Underside of a toy robot's left boot, and lower half of its gearcase. Datum: floor under the boot's middle; x outward, y rearward, z up.
- Boot rim: 38 x 66 at z 7.4, toe at y -33.7. Screw bosses end at z 15.8, at (±12.2, -5) and (±11.8, 13). All screws here and in the lid are tapping, 2.2 x 6.5, head 4.2. Fill its toe arch, about 15.7 wide, up to z 17.7.
- Gearcase lid: meets you at z 16. Walls 1.4 thick on x -8.7 (-4.2 behind y 2.3) and -1.1 (4.2 behind y -9.1). Roof at z 22.9; collars of 4.6 bore hang 1.6 below it at (8, -11.4) and (-8.5, 21.5), for screws from above. Its struts take the floor's load: 2.2 x 6.6, down to z 7.6, at (1.9, -21.7) and (±4.2, 22.5).
- 2 mm pins: z 16, y -18.7, -10.2, -1.7; z 7.5, y 22.5. Axle 2.5: z 7.5, y -21.7.
- Wheels 15 x 5.6: x 6.1 front, 0 rear. Front gear 7.2 across, x -5.3 to -2.

Hard floors; 100,000 a year.

Sole and gearcase in one moulding save a piece and tie the bearings to the boot. ABS does, because the lid's struts carry the floor's load and the saddles here only hold greased pins from below. All of it draws up and down, so a two-plate mould is enough. The wall on x -1.1 widens to x -1.89 at its foot, so the front gear's pocket ends at x -1.9, 0.1 from the gear; if it ended at x -1.8, the wall would overhang it by 0.09 and trap the core.

The plate is 2 thick, from z 5.4 to 7.4, with a rim round the boot. Six tread grooves leave 1.1. The front gear reaches down to z 3.9, below the plate, so it gets a blister with a 1.1 wall that clears the floor by 2.3.

The walls continue the lid's down to the plate. Their saddles are 0.12 wider than the pins, and open slots let the axle drop to z 7.5. Four wells take the boot's screws from below. Two bosses of 4.5 rise into the lid's collars with 0.05 a side, which lines up both halves of each bearing. The tab at the toe fills the arch.

CAD program (CadQuery, mm):

```python
"""Left sole."""

import math
import cadquery as cq

RIB_DRAFT = 0.6
PILOT_D, CLEAR_D, BOSS_D = 1.75, 2.4, 4.5
WELL_D, WELL_OUT, WELL_FLOOR = 4.7, 7.1, 1.4
BOOT_ROWS = [(7.4, 19, -33.7, 32.2, 2.45), (13, 18.8, -33, 32, 2.45), (19, 18.4, -31.4, 31.7, 2.5), (25, 17.8, -27.9, 31.3, 2.55), (29, 17.2, -24.6, 30.9, 2.6), (32, 16.8, -22.3, 30.5, 2.65)]
HEEL_FULLNESS = 2.7
FLOOR_Z = BOOT_ROWS[0][0]
TOE_CAP_PROUD = 0.3
TOE_TAB, TOE_PAD, TOE_TAB_Y = (15.4, 17.6, 6), (9.6, 14.6, 3.4), -30.6  # width, top, corner
SOLE_Z, SOLE_TOP, SOLE = 5.4, 9.3, (20.8, -35.3, 33.8, 2.5)
TREAD_Y, TREAD_PITCH, TREAD_COUNT, TREAD_R, TREAD_DEPTH = -17, 6.2, 6, 1.8, 0.9
BOOT_SCREWS, BOOT_SEAT_Z = [(x, y) for x0, y in ((12.2, -5), (11.8, 13)) for x in (-x0, x0)], 15.8
COVER_SCREWS = [(8, -11.4), (-8.5, 21.5)]
WHEEL_D = 15
WHEEL_W = 5.6
WHEEL_X = 6.1
WHEEL_Y = -21.7
IDLE_Y = 22.5
AXLE_Z = WHEEL_D / 2
AXLE_D = 2.5
AXLE_L = 19
PIN_Z = 16
PIN_D = 2
PIN_L = 10
CLUTCH_PIN_L = 14
MODULE = 0.5
SHIFT = 0.3
SADDLE_PLAY = 0.12
Z_PINION = 10
Z_WHEEL = 24
Z_AXLE = 12
IDLER_Y = WHEEL_Y + math.sqrt((MODULE * (Z_AXLE + Z_WHEEL) / 2) ** 2 - (PIN_Z - AXLE_Z) ** 2)
MIDDLE_Y = IDLER_Y + MODULE * (Z_WHEEL + Z_PINION) / 2
WORM_WHEEL_Y = MIDDLE_Y + MODULE * (Z_WHEEL + Z_PINION) / 2
TRACKS = (-7.8, -5.3, -2)
CASE_X, TAIL_X, CASE_T, CASE_Y, CASE_STEPS = (-8.7, -1.1), 4.2, 1.4, (-24, 26), (2.3, -9.1)  # the gearcase's walls, its ends, and where each wall steps to the tail
STRUT = (2.2, 6.6)
PIN_X, CLUTCH_PIN_X, AXLE_X = (sum(CASE_X) - PIN_L) / 2, (CASE_X[0] + TAIL_X - CLUTCH_PIN_L) / 2, WHEEL_X + WHEEL_W / 2 - AXLE_L  # their inner ends
ROOF_Z = 22.9


def slope(degrees):
    return math.tan(math.radians(degrees))


def block(x=(-200, 200), y=(-200, 200), z=(-200, 200)):
    (x0, x1), (y0, y1), (z0, z1) = x, y, z
    return cq.Workplane("XY", origin=(x0, y0, z0)).box(x1 - x0, y1 - y0, z1 - z0, centered=False)


def pin(at, d, length):
    """A pin along x."""
    return cq.Workplane("YZ", origin=at).circle(d / 2).extrude(length)


def cone(top, d0, d1, length):
    """A cone from d0 across at its top to d1 across at its foot."""
    return cq.Workplane(obj=cq.Solid.makeCone(d0 / 2, d1 / 2, length, cq.Vector(*top), cq.Vector(0, 0, -1)))


def post(tip, d, length, draft=RIB_DRAFT):
    """A boss or bore, d across at its tip, which widens with draft downward."""
    return cone(tip, d, d + 2 * length * slope(draft), length)


def rib(tip, way, width, height, length, draft=RIB_DRAFT):
    """A rib or slot, width x height at its tip, which widens with draft up (1) or down (-1)."""
    grow = length * slope(draft)
    plane = cq.Plane(origin=tip, xDir=(1, 0, 0), normal=(0, -way, 0))
    return cq.Workplane(plane).wedge(width, length, height, -grow, -grow, width + grow, height + grow, centered=(True, False, True))


def pilot(mouth, depth):
    """A tapping screw's hole, with a lead-in."""
    return post(mouth, PILOT_D + 0.05, depth, -RIB_DRAFT).union(cone(mouth, CLEAR_D, PILOT_D - 0.2, 0.45))


def evenly(rows, count):
    """Rows at even steps, on curves that pass through the given ones and never overshoot them."""
    steps = [math.dist(a, b) for a, b in zip(rows, rows[1:])]
    rates = [[(v - u) / h for u, v in zip(a, b)] for a, b, h in zip(rows, rows[1:], steps)]
    slopes = [rates[0], *([2 * p * q / (p + q) if p * q > 0 else 0 for p, q in zip(a, b)] for a, b in zip(rates, rates[1:])), rates[-1]]
    out = []
    for i in range(count):
        s, k = i * sum(steps) / (count - 1), 0
        while k < len(steps) - 1 and s > steps[k]:
            s, k = s - steps[k], k + 1
        t, h = s / steps[k], steps[k]
        out.append([(1 + 2 * t) * (1 - t) ** 2 * a + t * (1 - t) ** 2 * h * p + t * t * (3 - 2 * t) * b + t * t * (t - 1) * h * q
                    for a, b, p, q in zip(rows[k], rows[k + 1], slopes[k], slopes[k + 1])])
    return out


def arch(half, depth, fullness, count):
    """Evenly spaced points on half a superellipse, from +half over depth to -half."""
    fine = []
    for k in range(201):
        rise = math.sin(k * math.pi / 200) ** (2 / fullness) if 0 < k < 200 else 0
        across = math.cos(k * math.pi / 200)
        fine.append(cq.Vector(half * math.copysign(abs(across) ** (2 / fullness), across), depth * rise, 0))
    run = [0]
    for a, b in zip(fine, fine[1:]):
        run.append(run[-1] + (b - a).Length)
    points = [fine[0]]
    for k in range(1, count):
        s = run[-1] * k / count
        i = max(j for j, r in enumerate(run) if r <= s)
        points.append(fine[i] + (fine[i + 1] - fine[i]) * ((s - run[i]) / (run[i + 1] - run[i])))
    return [*points, fine[-1]]


def boot_outline(z, half, toe, heel, fullness):
    front, back = arch(half, toe, fullness, 14), arch(half, heel, HEEL_FULLNESS, 14)
    points = [*back[7::-1], *front[1:-1], *back[:6:-1]][:-1]
    spline = cq.Edge.makeSpline([p + cq.Vector(0, 0, z) for p in points], periodic=True, parameters=list(range(29)))
    return cq.Wire.assembleEdges([spline])


def boot_body():
    """The boot's skin."""
    return cq.Workplane(obj=cq.Solid.makeLoft([boot_outline(*row) for row in evenly(BOOT_ROWS, 8)]))


def toe_arch(size, foot=FLOOR_Z - 1, back=TOE_TAB_Y):
    width, top, corner = size
    return (
        cq.Workplane("XZ", origin=(0, back, 0))
        .polyline([(-width / 2 - 0.2, foot), (width / 2 + 0.2, foot), (width / 2 - 0.3, top), (-width / 2 + 0.3, top)])
        .close()
        .extrude(10)
        .edges("|Y and >Z")
        .fillet(corner)
    )


def case_walls(height):
    """The gearcase's two lower walls, from the plane of the gears' pins down. They end short of the heel's struts."""
    front, rear = CASE_Y[0], IDLE_Y - STRUT[1] / 2 - 0.3
    walls = []
    for x, step, tail in zip(CASE_X, CASE_STEPS, (-TAIL_X, TAIL_X)):
        walls += [rib((x, (front + step + CASE_T / 2) / 2, PIN_Z), -1, CASE_T, step + CASE_T / 2 - front, height),
                  rib(((x + tail) / 2, step, PIN_Z), -1, abs(tail - x) + CASE_T, CASE_T, height),
                  rib((tail, (step - CASE_T / 2 + rear) / 2, PIN_Z), -1, CASE_T, rear - step + CASE_T / 2, height)]
    return walls


def saddles():
    """Greased plain bearings of the three gear pins and the two axles."""
    places = [(y, PIN_Z, PIN_X, PIN_D, PIN_L) for y in (IDLER_Y, MIDDLE_Y)]
    places += [(WORM_WHEEL_Y, PIN_Z, CLUTCH_PIN_X - 0.2, PIN_D, CLUTCH_PIN_L + 0.4), (WHEEL_Y, AXLE_Z, AXLE_X, AXLE_D, AXLE_L - WHEEL_W), (IDLE_Y, AXLE_Z, -PIN_L / 2 - 0.3, PIN_D, PIN_L + 0.6)]
    return [pin((x - 0.3, y, z), d + SADDLE_PLAY, length + 0.6) for y, z, x, d, length in places]


def make_left_sole():
    half, toe, heel, fullness = SOLE
    rim = BOOT_ROWS[0]
    gear_r, (x0, x1) = MODULE * (Z_AXLE / 2 + 1 + SHIFT) + 0.4, (TRACKS[1] - 0.2, TRACKS[2] + 0.1)  # the pocket's ends; x1 keeps clear of the wall's foot, for draft
    outlines = [boot_outline(z, half - less, toe + less, heel - less, fullness) for z, less in ((SOLE_Z, 0), (SOLE_TOP, 0.1))]
    sole = cq.Workplane(obj=cq.Solid.makeLoft(outlines, True)).edges("<Z or >Z").fillet(0.6)
    more = TOE_CAP_PROUD + 0.1
    recess = boot_outline(FLOOR_Z, rim[1] + more, rim[2] - more, rim[3] + more, rim[4])
    sole = sole.cut(cq.Workplane(obj=cq.Solid.extrudeLinear(recess, [], cq.Vector(0, 0, 3))))
    treads = (
        cq.Workplane("YZ", origin=(-25, 0, 0))
        .pushPoints([(TREAD_Y + k * TREAD_PITCH, SOLE_Z + TREAD_DEPTH - TREAD_R) for k in range(TREAD_COUNT)])
        .circle(TREAD_R)
        .extrude(50)
    )
    sole = sole.cut(treads)

    # Toe tab, with a raised pad
    back = rib((0, TOE_TAB_Y - 5.1, TOE_TAB[1] + 1), -1, 30, 10, TOE_TAB[1])
    body = boot_body()
    sole = sole.union(toe_arch(TOE_TAB, back=TOE_TAB_Y + 1).intersect(back).intersect(body.translate((0, -1.0, -0.3))))
    sole = sole.union(toe_arch(TOE_PAD, foot=SOLE_TOP - 0.5, back=TOE_TAB_Y - 0.5).intersect(body.translate((0, -1.35, -0.3))))

    # Lower half of the gearcase, and the blister under the axle's gear
    for wall in case_walls(PIN_Z - FLOOR_Z + 0.5):
        sole = sole.union(wall)
    for x, y in BOOT_SCREWS:
        sole = sole.union(post((x, y, BOOT_SEAT_Z), WELL_OUT, BOOT_SEAT_Z - FLOOR_Z + 0.5))
        sole = sole.cut(cq.Workplane("XY", origin=(x, y, BOOT_SEAT_Z - 2)).circle(CLEAR_D / 2).extrude(4))
        sole = sole.cut(post((x, y, BOOT_SEAT_Z - WELL_FLOOR), WELL_D, BOOT_SEAT_Z))
    sole = sole.union(pin((x0 - 1, WHEEL_Y, AXLE_Z), 2 * gear_r + 2.2, x1 - x0 + 2).intersect(block(z=(0, FLOOR_Z - 0.4))))
    sole = sole.cut(pin((x0, WHEEL_Y, AXLE_Z), 2 * gear_r, x1 - x0).intersect(block(z=(0, FLOOR_Z + 0.05))))
    for saddle in saddles():
        sole = sole.cut(saddle)
    for x in CASE_X:
        sole = sole.cut(rib((x, WHEEL_Y, AXLE_Z), 1, CASE_T + 0.6, AXLE_D + SADDLE_PLAY, PIN_Z - AXLE_Z + 1))
    for x, y in ((WHEEL_X, WHEEL_Y), (0, IDLE_Y)):
        sole = sole.cut(block((x - WHEEL_W / 2 - 0.25, x + WHEEL_W / 2 + 0.25), (y - WHEEL_D / 2 - 0.4, y + WHEEL_D / 2 + 0.4), (0, FLOOR_Z + 0.05)))
    for x, y in COVER_SCREWS:
        sole = sole.union(post((x, y, ROOF_Z), BOSS_D, ROOF_Z - FLOOR_Z + 0.5))
        sole = sole.cut(pilot((x, y, ROOF_Z), 13))
    return sole


result = make_left_sole()
```
